On a robot's wrist, a sprung pin in a small threaded cartridge reads a notch in the turning tool flange. This part holds the cartridge over the notch.

- It stands on a flat, machined pad, which is the height datum. Two M5 threads lie in the pad, 52 and 66 mm from the notch, on one line with it.
- The flange's rim passes 6 mm below the pad's level, and a reducer's edge, which stands still, lies 4 mm below it.
- The cartridge has an M12 thread 7 mm long, a 24 mm collar and a 5 mm pin. Its collar must seat 42 mm above the rim, square to it.
- Load: a dial gauge's push, and knocks in handling.
- Oil mist, wet cleaning.
- One per robot, 1,200 a year.

The collar has to stand 42 mm above the rim, and the pad is already 6 mm above it. A plain block 36 mm thick therefore sets the height by itself, with no step to machine. Top and bottom are milled parallel, so the cartridge stands square to the rim.

It is milled from S235 flat bar. The gauge's push is tiny, and the thick section shrugs off knocks that would bend a sheet bracket and shift the zero.

Seen from above it is a slot shape, 94 mm long and 28 mm wide with round ends. The width gives the 24 mm collar a full seat with 2 mm to spare on each side. The M12 hole is at the centre of one round end, and the pin passes down through it. The block clears the reducer's edge by 4 mm and the turning rim by 6 mm, which the pad already provides.

Two 5.5 mm holes take the M5 screws, whose heads bear on the same top face as the collar.

Two 5 mm dowels hold the block against a sideways knock. Without them only the screws' grip keeps it from swinging: they stand 14 mm apart with 0.5 mm of play in their holes, so if it slips, the pin can move 2.1 mm to either side along the rim. The dowels stand midway between the screws, 8 mm to each side of their line. They are pressed into the pad and have 0.04 mm of play in the block, so the pin can move 59 × 0.04 / 16 = 0.15 mm to either side at most. They are 18 mm long, in reamed holes 10 mm deep in both parts. The pad's two holes, 5 H7, are asked of its designer.

The part in FreeCAD (millimetres):

```python
"""Gauge bracket."""

import math
import FreeCAD as App
import Part
from FreeCAD import Vector

SLIP = 0.04  # clearance of the dowels in the bracket
CLEAR = {3: 3.4, 4: 4.5, 5: 5.5, 6: 6.6, 8: 9, 10: 11, 12: 13.5, 16: 17.5, 24: 26}
GAUGE_THREAD = 12
BRACKET = (94, 28, 36)
BRACKET_SCREWS = [(-52, 0), (-66, 0)]
BRACKET_DOWELS = [(-59, -8), (-59, 8)]  # pressed into the pad, they keep the bracket from swinging on its screws


def reamed_hole(d, depth):
    """A blind reamed hole that goes up from the origin, with its drill point."""
    r = d / 2
    core = r - 0.1
    drilled_depth = depth + 1.5  # how far the drill's full diameter goes
    tip = drilled_depth + core * math.tan(math.radians(20))
    points = [(0, 0), (r, 0), (r, depth), (core, depth), (core, drilled_depth), (0, tip), (0, 0)]
    profile = Part.Face(Part.makePolygon([Vector(x, 0, z) for x, z in points]))
    return profile.revolve(Vector(0, 0, 0), Vector(0, 0, 1), 360)


def bracket_outline():
    r = BRACKET[1] / 2
    left = BRACKET[1] - BRACKET[0]  # centre of the far end; the near end is about the origin
    return Part.Face(Part.Wire([
        Part.LineSegment(Vector(left, -r, 0), Vector(0, -r, 0)).toShape(),
        Part.Arc(Vector(0, -r, 0), Vector(r, 0, 0), Vector(0, r, 0)).toShape(),
        Part.LineSegment(Vector(0, r, 0), Vector(left, r, 0)).toShape(),
        Part.Arc(Vector(left, r, 0), Vector(left - r, 0, 0), Vector(left, -r, 0)).toShape(),
    ]))


bracket = bracket_outline().extrude(Vector(0, 0, BRACKET[2]))

screws = [Part.makeCylinder(CLEAR[5] / 2, BRACKET[2], Vector(x, y, 0)) for x, y in BRACKET_SCREWS]
cartridge = Part.makeCylinder(GAUGE_THREAD / 2, BRACKET[2])
dowels = [reamed_hole(5 + SLIP, 10).translated(Vector(x, y, 0)) for x, y in BRACKET_DOWELS]

for hole in [*screws, cartridge, *dowels]:
    bracket = bracket.cut(hole)

result = bracket
Part.show(result)
```
